The engine hood has an opening on its right flank for daily checks of oil, coolant and air cleaner. Design its cover. The operator pulls it off and pushes it back by hand, without tools. Behind it stands the radiator, so it must pass air through at least 150 cm². We build 1,000 a year.

Datum: a point at deck height, 15 mm ahead of the hood's foremost edge, x forward, y up, z = 0 on the hood's outer face. The opening's lower front corner is at x = -266. Its front edge leans to x = -182 at y = 202, and its top rises to y = 355 at the rear. The next panel starts at x = -656.

A bracket, its face at z = -16, holds four rubber grommets of 5.3 mm bore, which reach from z = -14.5 back to z = -20. They are at x = -304 and -604, y = 16, and at x = -272 and -636, y = 128. Sun, mud and hosing are daily.

The grommets call for pegs, and pegs, louvres and panel come out of one injection mould together. PP is tough enough to be pulled by its edge and shrugs off water and mud. Plain PP turns brittle in the sun, so the grille is moulded from a black grade with UV stabiliser.

The panel is 3 mm thick. It stands on the deck, and follows the rest of the opening with a gap of 4 to 5 mm. Four pegs, 6 mm at the root, squeeze into the 5.3 mm grommets. They end at z = -24, 4 mm past the rubber, so they pass right through it.

Two fields are sunk 8 mm into the face, which stiffens the flat panel. Their backs lie at z = -11, clear of the grommets. The sunk floors hold 27 slots, each 10 mm wide, which open about 175 cm². The pegs stand outside the sunk fields, where the panel is flat.

Everything is drafted along z, the pegs by 0.6° and the fields' sides by 20°, so the mould opens straight without slides.

Fingers pass neither the 4 to 5 mm gap at the panel's edge nor the 10 mm slots, so the rear edge has a notch 20 mm deep, from y = 180 to y = 260. With the 4 mm gap to the next panel it opens 24 mm, and the fingers hook behind the panel to pull it off.

With their draft alone, the pegs would end in flat tips 5.6 mm across, wider than the bores that they must find unseen. So their last 4 mm taper to 4 mm across. That taper lies past the rubber, which still grips the full peg.

The model, in FreeCAD:

```python
"""Right side grille."""

import FreeCAD as App
import Part
from FreeCAD import Vector
from math import radians, sin, tan


def rect(u0, u1, v0, v1, r=0):
    return [(u0, v0, r), (u1, v0, r), (u1, v1, r), (u0, v1, r)]


def both_u(half):
    return [*half, *((-c[0], *c[1:]) for c in reversed(half) if c[0])]


Z = Vector(0, 0, 1)
SHELL = 3
GRILLE_MIDDLE = 454
GRILLE_PEGS = both_u([(150, 16), (182, 128)])
GRILLE_STANDOFF = 16
SIDE_RECESSES = ([(225, 135, 10), (215, 186, 10), (618, 314, 10), (612, 200, 10)], [(290, 24, 10), (234, 88, 10), (230, 108, 5), (608, 160, 10), (596, 24, 10)])


def outline(z, corners):
    """Lines through the corners, joined by tangent arcs."""
    points = [Vector(c[0], c[1], z) for c in corners]
    edges, ends = [], []
    for k, (point, corner) in enumerate(zip(points, corners)):
        r = corner[2] if len(corner) > 2 else 0
        if r:
            back = (points[k - 1] - point).normalize()
            on = (points[(k + 1) % len(points)] - point).normalize()
            half = back.getAngle(on) / 2
            middle = (back + on).normalize()
            ends.append((point + back * (r / tan(half)), point + middle * (r / sin(half) - r), point + on * (r / tan(half))))
        else:
            ends.append((point,))
    for k, corner in enumerate(ends):
        if len(corner) == 3:
            edges.append(Part.Arc(*corner).toShape())
        edges.append(Part.LineSegment(corner[-1], ends[(k + 1) % len(ends)][0]).toShape())
    return Part.Wire(edges)


def inset(corners, by):
    """The outline moved inward, with its radii kept concentric."""
    points = [Vector(c[0], c[1], 0) for c in corners]
    sense = 1 if sum(points[k - 1].cross(p).z for k, p in enumerate(points)) > 0 else -1
    moved = []
    for k, (point, corner) in enumerate(zip(points, corners)):
        come = (point - points[k - 1]).normalize()
        go = (points[(k + 1) % len(points)] - point).normalize()
        point = point + Z.cross(come + go) * (sense * by / (1 + come.dot(go)))
        r = corner[2] if len(corner) > 2 else 0
        moved.append((point.x, point.y, r and max(r - by * (1 if come.cross(go).z * sense > 0 else -1), 0.5)))
    return moved


def lofted(sections):
    """A loft through outlines; its flat sides are true planes."""
    solid = Part.makeLoft([outline(*section) for section in sections], True, True)
    faces = []
    for face in solid.Faces:
        if isinstance(face.Surface, Part.BSplineSurface):
            points = [v.Point for v in face.OuterWire.OrderedVertexes]
            face = Part.Face(Part.makePolygon(points + points[:1]))
        faces.append(face)
    return Part.makeSolid(Part.Shell(faces))


def drafted(z, corners, depth, draft=1):
    """A pad that narrows from its plane by the draft angle."""
    return lofted([(z, corners), (z + depth, inset(corners, abs(depth) * tan(radians(draft))))])


def cones(points, way, d, length, draft=1):
    """Bosses or core pins that are d across at the points and narrow along way."""
    return [Part.makeCone(d / 2, d / 2 - length * tan(radians(draft)), length, p, way) for p in points]


notch = [(652, 260, 4), (632, 260, 8), (632, 180, 8), (652, 180, 4)]  # a handhold in the rear edge
part = drafted(-SHELL, [(272, 0), (215, 62, 35), (188, 199, 22), (652, 350, 4), *notch, (652, 0)], SHELL)

grip = GRILLE_STANDOFF + 1  # the pegs' length to the back of the rubber; a lead-in of 4 follows
part = part.fuse(cones([Vector(GRILLE_MIDDLE + u, v, -SHELL) for u, v in GRILLE_PEGS], -Z, 6, grip, 0.6))
part = part.fuse([Part.makeCone(3 - grip * tan(radians(0.6)), 2, 4, Vector(GRILLE_MIDDLE + u, v, -SHELL - grip), -Z) for u, v in GRILLE_PEGS])
part = part.removeSplitter()

for window in SIDE_RECESSES:
    part = part.fuse(drafted(-SHELL, inset(window, -2), -8, 20)).removeSplitter()
    part = part.cut(drafted(0, window, -8, 20))

slots = [(u, 40, 92 + (u - 230) / 7.5) for u in range(310, 580, 24)] + [(u, 150 + (u - 225) / 6, 172 + (u - 215) / 3.2) for u in range(262, 600, 24)]
part = part.cut([drafted(-12, rect(u - 5, u + 5, low, high), 5) for u, low, high in slots])

result = part.removeSplitter().mirror(Vector(0, 0, 0), Vector(1, 0, 0))
Part.show(result)
```
